The steel columns of a laser-cutting gantry are clad in 2 mm sheet. This part carries the sheets at a distance from the steel.
- It sits level across a flat steel face, at least 290 mm wide and centred on the column.
- The back of the side sheets lies 35 mm in front of that face.
- Sheets are held by M4 screws from outside, at 140 and 192 mm to each side of the centre. Nobody can reach behind.
- The front and rear sheets have their inner faces 218 mm from the centre; stay clear of them.
- Load: the sheets' weight, and a person leaning on one with 500 N.
- Indoors, metal dust. 960 a year.

The part has to fill a 35 mm gap and offer threads that need no nut. A 35 × 35 × 4 square tube in S235 does both: its size is the gap, and an M4 thread through the 4 mm wall has nearly six turns. The hollow behind leaves room for the screw's end.

It is 420 mm long, which takes the outer screws at ±192 and stays 8 mm short of the front and rear sheets. The worst overhang is 192 − 145 = 47 mm, so 500 N gives 24 N m and a stress below 10 MPa. Strength decides nothing here.

A bent bracket would need a die setting and a thicker sheet for the threads. Tube only has to be sawn, drilled and tapped four times in one face, and it is closed and stiff when welded on.

The part in build123d (millimetres):

```python
"""Cladding rail. The origin is the tube's middle, and y runs along it: the steel face is at x = -17.5, and the sheets lie on the side at x = +17.5."""

import math
from typing import NamedTuple
from build123d import *

CUT = Mode.SUBTRACT
PITCH = {3: 0.5, 4: 0.7, 5: 0.8, 6: 1.0, 8: 1.25, 10: 1.5, 12: 1.75, 16: 2.0, 20: 2.5}  # ISO metric coarse
LEAD_IN = 0.5
POINT = 140
JIG_POINT = 118


class Holes(NamedTuple):
    """Like holes that go into a face. kind: through, blind, tap, tap through, ream, ream through, jig blind or jig ream (down to the drill's point)."""
    face: Plane
    points: list
    d: float
    depth: float
    kind: str = "through"
    sink: tuple = (0, 0)  # counterbore: diameter, depth

    @property
    def core(self):
        return round(self.d - PITCH[self.d], 1) if "tap" in self.kind else round(self.d - 0.2 * ("ream" in self.kind), 1)

    @property
    def drilled(self):
        return self.depth + {"tap": 3 * PITCH.get(self.d, 0), "ream": 1}.get(self.kind, 0)


class Bore(NamedTuple):
    """A round seat in a face, from one level down to another, with a chamfer at its mouth if it is a fit."""
    face: Plane
    d: float
    depth: float
    start: float = 0
    at: tuple = (0, 0)
    fit: bool = False


def facing(way, level, at=(0, 0)):
    """The face that looks along "+X" ... "-Z" at that coordinate. Its x is the piece's y on an X face, else the piece's x."""
    normal = Vector(*[(way[1] == a) * (1 if way[0] == "+" else -1) for a in "XYZ"])
    origin = list(at)
    origin.insert("XYZ".index(way[1]), level)
    return Plane(tuple(origin), (0, 1, 0) if way[1] == "X" else (1, 0, 0), normal)


def both(size, at=0):
    return at - size, at + size


def spun(profile):
    """The solid that a profile of (radius, z) sweeps about z; a third number rounds that corner."""
    with BuildPart() as solid:
        with BuildSketch(Plane.XZ) as half:
            Polygon(*[corner[:2] for corner in profile], align=None)
            for r, z, rounding in (corner for corner in profile if len(corner) == 3):
                fillet(half.vertices().sort_by_distance((r, z, 0))[0], rounding)
        revolve(axis=Axis.Z)
    return solid.part


def prism(outline, z0, z1, plane=Plane.XY, taper=0):
    """An outline drawn out from z0 to z1 of a plane; with a taper it narrows on the way."""
    with BuildPart() as solid:
        with BuildSketch(plane.offset(z0)):
            add(outline)
        extrude(amount=abs(z1 - z0), dir=plane.z_dir * math.copysign(1, z1 - z0), taper=taper)
    return solid.part


def drill(*groups):
    """Cuts Holes and Bores from the piece that is being built."""
    for g in groups:
        r = g.d / 2
        if isinstance(g, Bore):
            mouth = [(r + LEAD_IN, -g.start), (r, -g.start - LEAD_IN)] if g.fit else [(r, -g.start)]
            profile, points = [(0, -g.start), *mouth, (r, -g.depth), (0, -g.depth)], [g.at]
        else:
            mouth = [(g.sink[0] / 2, 0), (g.sink[0] / 2, -g.sink[1]), (r, -g.sink[1])] if g.sink[0] else [(r, 0)]
            floor = [(g.core / 2, -g.depth), (g.core / 2, -g.drilled)] * (g.drilled > g.depth)
            tip = 0 if "through" in g.kind else g.core / 2 / math.tan(math.radians((JIG_POINT if "jig" in g.kind else POINT) / 2))
            profile, points = [(0, 0), *mouth, (r, -g.depth), *floor, (0, -g.drilled - tip)], g.points
        tool = spun(profile)
        with Locations(*[g.face.location * Pos(*p) for p in points]):
            add(tool, mode=CUT)


RAIL_SIDE = 35
DEPTH = 220
CARRIER_T = 4
RAIL_Y = (140, 192)
RAIL_TAPS = Holes(facing("+X", RAIL_SIDE / 2), [(side * y, 0) for y in RAIL_Y for side in (-1, 1)], 4, CARRIER_T, "tap through")


def square_tube(side, wall, z0, z1):
    with BuildSketch() as section:
        RectangleRounded(side, side, 2 * wall)
        RectangleRounded(side - 2 * wall, side - 2 * wall, wall, mode=CUT)
    return prism(section.sketch, z0, z1)


def worked(blank, *holes, less=()):
    with BuildPart() as piece:
        add(blank)
        if less:
            add(list(less), mode=CUT)
        drill(*holes)
    return piece.part


result = worked(Rot(90, 0, 0) * square_tube(RAIL_SIDE, CARRIER_T, *both(DEPTH - 10)), RAIL_TAPS)
```
